- Lower half of a round switch box on a valve actuator; IP65, 3,000 a year. Datum: underside, on the shaft's axis; y to the back.
- Bracket below: four M6 screws on a 50 circle at 45 degrees.
- Shaft, 9.95, inserted from above, in a bush 10 × 12 × 8; its O-ring runs in a 10 bore, 2–4 up.
- Cover: seam 24 up, M88 × 1.5 inside thread 5.5–14.5 above it, and below that an 88.4 mouth for an O-ring. An M4 screw at (0, 52) locks it.
- Two stacked microswitches, underside 16 up, on M3 screws at (11.2, −29.2) and (−12.7, −23.7).
- Terminal strips, underside 35.5 up: M2.5 screws 23.5 and 31.5 out, both sides, on a line turned 12 degrees.
- Two M16 × 1.5 cable entries, left and right; M4 earth screws inside and outside.

With this many posts at fixed heights, a die casting in A380 saves most of the machining. Walls and floor are about 3.5 mm, and posts and ribs taper so that they leave the die. Seats and threads are cut afterwards, and the base is painted. They are masked for this, and so are the faces under both earth screws, where paint would insulate the earth.

Sealing sets the details. The M6 holes are blind, 11.5 mm deep in bosses that rise to 15, so the bracket screws never open the box. The shaft's bore has a 30-degree lead-in at the top, where the O-ring enters. An 85 × 2 ring has 1.6 mm of room between its groove and the cover's mouth, so it is squeezed 20%.

The cover must stop with its lock screw in line, so the M88 thread is timed to an ear at the back.

The cable entries are 20 mm behind the axis in thick bosses. Each faces a bracket-screw boss inside, so the cable has to bend round it.

The part in build123d (millimetres):

```python
"""Box base."""

import math
from typing import NamedTuple
from build123d import *

RIGHT = (1, 0, 0)
BACK = (0, 1, 0)
UP = (0, 0, 1)
DOWN = (0, 0, -1)
ON_BASE = (Align.CENTER, Align.CENTER, Align.MIN)
SIDES = (1, -1)
M2_5 = (2.5, 0.45)
M3 = (3, 0.5)
M4 = (4, 0.7)
M6 = (6, 1)
M16_FINE = (16, 1.5)
M88_FINE = (88, 1.5)
LEAD_IN, LEAD_ANGLE = 0.4, 30  # on the edges that O-rings pass


class Holes(NamedTuple):
    """Like holes: their mouths, the way in, their size, and any thread or countersink."""
    at: list
    along: tuple
    d: float
    depth: float
    thread: tuple = ()
    thread_depth: float = 0
    sink: float = 0


def polar(r, angle):
    return r * math.cos(math.radians(angle)), r * math.sin(math.radians(angle))


def turned(x, y, angle):
    return tuple(Vector(x, y).rotate(Axis.Z, angle))[:2]


def slope(angle):
    return math.tan(math.radians(angle))


def corners(x, y):
    return [(x, y), (-x, y), (-x, -y), (x, -y)]


def level(points, z):
    return [(x, y, z) for x, y in points]


def axial(d, z0, z1, *thread):
    return Holes([(0, 0, z0)], UP if z1 > z0 else DOWN, d, abs(z1 - z0), *thread)


F05 = corners(*polar(25, 45))
BOX_R, SEAM_Z, RIM_Z, BOWL_R, FLOOR, BASE_H, BASE_INSIDE_R = 48, 24, 17, 43, (1.5, 5), 38, 39.5
RIM_R, BASE_GROOVE = BOX_R - 0.5, (85.2, SEAM_Z + 2, 3)
BASE_SPIGOT = [(M88_FINE[0] / 2, SEAM_Z), (M88_FINE[0] / 2, BASE_H - 1), (M88_FINE[0] / 2 - 1, BASE_H)]
BOX_SHAFT_D, BOX_BUSH, BOX_HUB_D, BOX_HUB_Z = 10, (10, 12, 8), 18, 14
LUG_ANGLES = (-142, -38)
LOCK_Y = 52
LOCK_EAR_W = 9
BASE_EAR_H = 8
LOCK_TAP = Holes([(0, LOCK_Y, SEAM_Z)], DOWN, 3.3, BASE_EAR_H + 3, M4, BASE_EAR_H + 1.5)
ENTRY_X, ENTRY_Y, ENTRY_Z, ENTRY_BOSS_D = 48, 20, 12.5, 21
ENTRIES = [Holes([(s * ENTRY_X, ENTRY_Y, ENTRY_Z)], (-s, 0, 0), 14.5, 21, M16_FINE, 11) for s in SIDES]
BOX_TAPS = Holes(level(F05, 0), UP, 5, 11.5, M6, 9.8)
BASE_SEATS = [axial(BOX_BUSH[1], BOX_HUB_Z, BOX_HUB_Z - BOX_BUSH[2]), axial(BOX_SHAFT_D, BOX_HUB_Z - BOX_BUSH[2], 0)]  # bush; seal land
SWITCH_HOLES = [(s * 11.1, -s * 5.15) for s in SIDES]
WORKS_ANGLE, SWITCH_X, SWITCH_Y, SWITCH_Z = 12, -6.2, -25.7, 16  # switches and terminals are turned, so that their posts miss the bracket's bolts
SWITCH_POSTS = [turned(SWITCH_X + x, SWITCH_Y + y, WORKS_ANGLE) for x, y in SWITCH_HOLES]
SWITCH_TAPS = Holes(level(SWITCH_POSTS, SWITCH_Z), DOWN, 2.5, 7, M3, 5.5)
POLE_PITCH = 8
STRIP_X = 23.5
STRIP_Z = 35.5
STRIP_TAPS = Holes(level([polar(s * x, WORKS_ANGLE) for s in SIDES for x in (STRIP_X, STRIP_X + POLE_PITCH)], STRIP_Z), DOWN, 2.05, 7.5, M2_5, 6.5)
INNER_EARTH = Holes([(0, 29, 14)], DOWN, 3.3, 8.5, M4, 7.4)
OUTER_EARTH = Holes([(-ENTRY_X, -5, 10)], RIGHT, 3.3, 8.5, M4, 7.4)


def outline(points):
    """A face through the points (u, v) or (u, v, corner radius)."""
    clockwise = sum(a[0] * b[1] - b[0] * a[1] for a, b in zip(points, points[1:] + points[:1])) < 0
    with BuildSketch() as sketch:
        with BuildLine():
            Polyline(*[p[:2] for p in (points[::-1] if clockwise else points)], close=True)
        make_face()
        for u, v, radius in (p for p in points if len(p) == 3):
            fillet(sketch.vertices().sort_by_distance((u, v, 0))[0], radius)
    return sketch.face()


def spun(profile, plane=Plane.XZ):
    """A profile (radius, height) revolved about the plane's second axis."""
    return Solid.revolve(plane * outline(profile), 360, Axis(plane.origin, plane.y_dir))


def ring(bore, outside, length, z=0):
    return spun([(bore / 2, z), (outside / 2, z), (outside / 2, z + length), (bore / 2, z + length)])


def post(d, z0, z1, draft=0):
    """A round boss or core of diameter d at z0, which widens by its draft toward z1."""
    return spun([(0, z0), (d / 2, z0), (d / 2 + abs(z1 - z0) * slope(draft), z1), (0, z1)])


def facing(at, way):
    return Plane(at, z_dir=way).location


def drill(*groups):
    for holes in groups:
        with Locations(*[facing(at, holes.along) for at in holes.at]):
            Cylinder(holes.d / 2, holes.depth, align=ON_BASE, mode=Mode.SUBTRACT)
            if holes.thread:
                Cylinder(holes.thread[0] / 2, holes.thread_depth, align=ON_BASE, mode=Mode.SUBTRACT)
            if holes.sink:
                Cone(holes.sink / 2, 0, holes.sink / 2, align=ON_BASE, mode=Mode.SUBTRACT)


def lead_in(*groups, size=LEAD_IN):
    for holes in groups:
        with Locations(*[facing(at, holes.along) for at in holes.at]):
            add(post(holes.d - 2 * size, 2 * size / slope(LEAD_ANGLE), 0, LEAD_ANGLE), mode=Mode.SUBTRACT)


def groove(*grooves):
    for root, z, width in grooves:
        add(ring(root, root + 12, width, z), mode=Mode.SUBTRACT)


def lock_ear(z, way, height):
    with BuildPart() as ear:
        with BuildSketch(Plane((0, LOCK_Y - 4, z), x_dir=BACK, z_dir=way)):
            SlotCenterToCenter(8, LOCK_EAR_W)
        extrude(amount=height, taper=2.5)
    return ear.part


def base_casting(stock=0):
    with BuildPart() as base:
        add(spun([(0, FLOOR[0]), (BOWL_R - 0.6, FLOOR[0], 3), (BOWL_R, RIM_Z - 2, 1), (RIM_R - 0.2, RIM_Z, 1), (RIM_R, SEAM_Z), *BASE_SPIGOT, (0, BASE_H)]))
        if stock:
            add([post(2 * RIM_R, SEAM_Z, SEAM_Z + stock), post(M88_FINE[0] + stock, BASE_H, SEAM_Z, 1.5)])
        with BuildSketch(Plane((0, 0, RIM_Z + 1), x_dir=RIGHT, z_dir=DOWN)):  # spanner lugs
            with Locations(*[Rot(Z=-a) * Pos(BOWL_R - 1, 0) for a in LUG_ANGLES]):
                RectangleRounded(9, 12, 1.5)
        extrude(amount=RIM_Z - 2, taper=2)
        add(lock_ear(SEAM_Z + stock, DOWN, BASE_EAR_H + stock))
        for (x, y, z), d, length in [(e.at[0], ENTRY_BOSS_D, 25) for e in ENTRIES] + [(OUTER_EARTH.at[0], 8, 12)]:
            with BuildSketch(Plane.YZ.offset(x + math.copysign(stock, x))):  # bosses for the cable entries and the outer earth
                add(outline([(y - d / 2 - 0.6, SEAM_Z + stock), (y - d / 2, z - d / 2 + 0.5, d / 2 - 1), (y + d / 2, z - d / 2 + 0.5, d / 2 - 1), (y + d / 2 + 0.6, SEAM_Z + stock)]))
            extrude(amount=-math.copysign(length, x))
        add(spun([(0, FLOOR[1]), (BASE_INSIDE_R, FLOOR[1], 1.5), (BASE_INSIDE_R + 1, BASE_H), (0, BASE_H)]), mode=Mode.SUBTRACT)
        bosses = [([(0, 0)], BOX_HUB_D, BOX_HUB_Z), (F05, 11, 15), (SWITCH_POSTS, 6, SWITCH_Z),
                  ([INNER_EARTH.at[0][:2]], 8, INNER_EARTH.at[0][2]), ([(-BASE_INSIDE_R, OUTER_EARTH.at[0][1])], 6, 15)]
        for places, d, top in bosses:
            with Locations(*places):
                add(post(d, top, FLOOR[1] - 1, 1.7))
        with BuildSketch(Plane.XY.offset(FLOOR[1])):  # ribs under the terminal strips
            with PolarLocations(STRIP_X + 1, 2, WORKS_ANGLE):
                SlotCenterToCenter(2 * (POLE_PITCH - 1), 7)
        extrude(amount=STRIP_Z - FLOOR[1], taper=1.8)
        for places, d, _ in bosses[:2]:  # hub and feet stand proud underneath
            with Locations(*places):
                add(post(d + 1, -stock, FLOOR[0]))
    return base.part


with BuildPart() as base:
    add(base_casting())
    groove(BASE_GROOVE)
    drill(*BASE_SEATS, *ENTRIES, BOX_TAPS, SWITCH_TAPS, STRIP_TAPS, INNER_EARTH, OUTER_EARTH, LOCK_TAP)
    lead_in(BASE_SEATS[1])

result = base.part
```
